The belt pulley in a robot's wrist also has to drive the cam of a greased strain wave gear right beside it. Zero is the outer face of the gear's rigid ring; plus is outward.

- Belt: HTD 3M, 6 wide, from 4.1 to 10.1. The motor's pulley has 15 teeth, and this one turns 1.6 times slower.
- Bearings: two of 5 x 10 x 4, sealed, which keeps the gear's grease in, from 0.1 to 8.1, on a fixed axle that is Ø8 further in.
- Lip seal: 15 x 21 x 3, from 0.5 to 3.5.
- Cam: Ø13 bore with a flat 5.7 from the axis, 4.2 wide, its outer face at −0.3. It must not shift endways.

It runs at up to 2,700 rpm, in both directions, with a belt pull of 40 N at peak. Space inward ends at −7.8, at a ring of screw heads. We build 600 a year.

A separate pulley and cam shaft would need a joint, with play and length that aren't there. So both are one piece, turned from 7075-T6.

15 × 1.6 gives 24 teeth, Ø22.16 over the tips, on a rim 6.4 mm long. Next to it, an Ø15 neck runs in the lip seal. At 2,700 rpm that is 2.1 m/s, which would soon wear bare aluminium, so neck and teeth are hard anodised and the fits are masked.

The cam sits on an Ø13 hub against the neck's shoulder. A milled flat turns it, and a retaining ring in a groove holds it to the shoulder. The Ø9 bore clears the axle by 0.5 mm and leaves 1.2 mm of wall behind the flat.

The bearings lie under seal and belt in a Ø10 bore. Their thin outer rings are set in retaining compound, as a press fit would pinch them. The belt's middle falls within the outer bearing, so the pull hardly tips the pulley.

The model, in CadQuery:

```python
"""Pitch pulley. Toothed pulley and cam shaft in one: the seal runs on its neck, a flat drives the cam, and a ring holds that to the shoulder.

z = 0 is the wrist's middle plane, and plus is outward; the rigid ring's outer face, the brief's zero, lies at z = 29.5."""

import cadquery as cq

PLAY = 0.02  # taken off every spigot
BOND = 0.03  # play for retaining compound
PULLEY_BEARING = (5, 10, 4)
SHORT_14 = dict(ring_width=4.5, cup_length=6.5)
PITCH_FLOOR = 14.5
STUB_FLANGE = 4
PITCH_CUP_Z = PITCH_FLOOR + STUB_FLANGE
PITCH_RING_Z = PITCH_CUP_Z + SHORT_14["cup_length"]
PITCH_RING_TOP = PITCH_RING_Z + SHORT_14["ring_width"]
PITCH_SEAL = (15, 21, 3)
BELT_Z = 33.6
BELT_WIDTH = 6
GROOVE_WIDTH = 2
GROOVE_DEPTH = 1.25
PULLEY_TEETH, PULLEY_D, PULLEY_HUB_D, PULLEY_SEAT = 24, 22.16, 13, 29.6
PULLEY_FLAT, CAM_RING, CAM_SHORT = 5.7, (12.4, 1), 0.3  # CAM_RING: groove and thickness of a DIN 471 ring for a shaft of 13

STUB_NECK_R = 4
PULLEY_BORE_R, PULLEY_HUB_R, PULLEY_NECK_R = (PULLEY_BEARING[1] + BOND) / 2, (PULLEY_HUB_D - PLAY) / 2, PITCH_SEAL[0] / 2
TEETH_FOOT, PULLEY_TOP = BELT_Z - 0.2, BELT_Z + BELT_WIDTH + 0.2
CAM_SEAT, CAM_GROOVE, PULLEY_END = PITCH_RING_TOP - CAM_SHORT, PITCH_RING_Z - CAM_RING[1] - 0.1, PITCH_RING_Z - 2
PULLEY_SECTION = [(PULLEY_BORE_R + 0.3, PULLEY_TOP), (PULLEY_D / 2, PULLEY_TOP), (PULLEY_D / 2, TEETH_FOOT), (PULLEY_NECK_R, TEETH_FOOT), (PULLEY_NECK_R, CAM_SEAT + 0.6), (PULLEY_NECK_R - 0.3, CAM_SEAT), (PULLEY_HUB_R, CAM_SEAT),
                  (PULLEY_HUB_R, PITCH_RING_Z), (CAM_RING[0] / 2, PITCH_RING_Z), (CAM_RING[0] / 2, CAM_GROOVE), (PULLEY_HUB_R, CAM_GROOVE), (PULLEY_HUB_R, PULLEY_END + 0.3), (PULLEY_HUB_R - 0.3, PULLEY_END),
                  (STUB_NECK_R + 0.5, PULLEY_END), (STUB_NECK_R + 0.5, PULLEY_SEAT), (PULLEY_BORE_R, PULLEY_SEAT), (PULLEY_BORE_R, PULLEY_TOP - 0.3)]


def belt_grooves(d, teeth, low, high):
    """The round-bottomed grooves of a 3 mm toothed belt, to be cut into a pulley."""
    length = 2 * GROOVE_WIDTH
    return (
        cq.Workplane("XY", origin=(0, 0, low))
        .polarArray(d / 2 - GROOVE_DEPTH + length / 2, 0, 360, teeth)
        .slot2D(length, GROOVE_WIDTH)
        .extrude(high - low)
    )


cam_flat = (
    cq.Workplane("XY", origin=(0, 0, PULLEY_END))
    .center(PULLEY_FLAT + 2, 0)
    .rect(4, PULLEY_HUB_D)
    .extrude(CAM_SEAT - PULLEY_END)
)

pulley = (
    cq.Workplane("XZ")
    .polyline(PULLEY_SECTION)
    .close()
    .revolve(360, (0, 0, 0), (0, 1, 0))
    .cut(cam_flat)
    .cut(belt_grooves(PULLEY_D, PULLEY_TEETH, TEETH_FOOT, PULLEY_TOP))
)

result = pulley
```
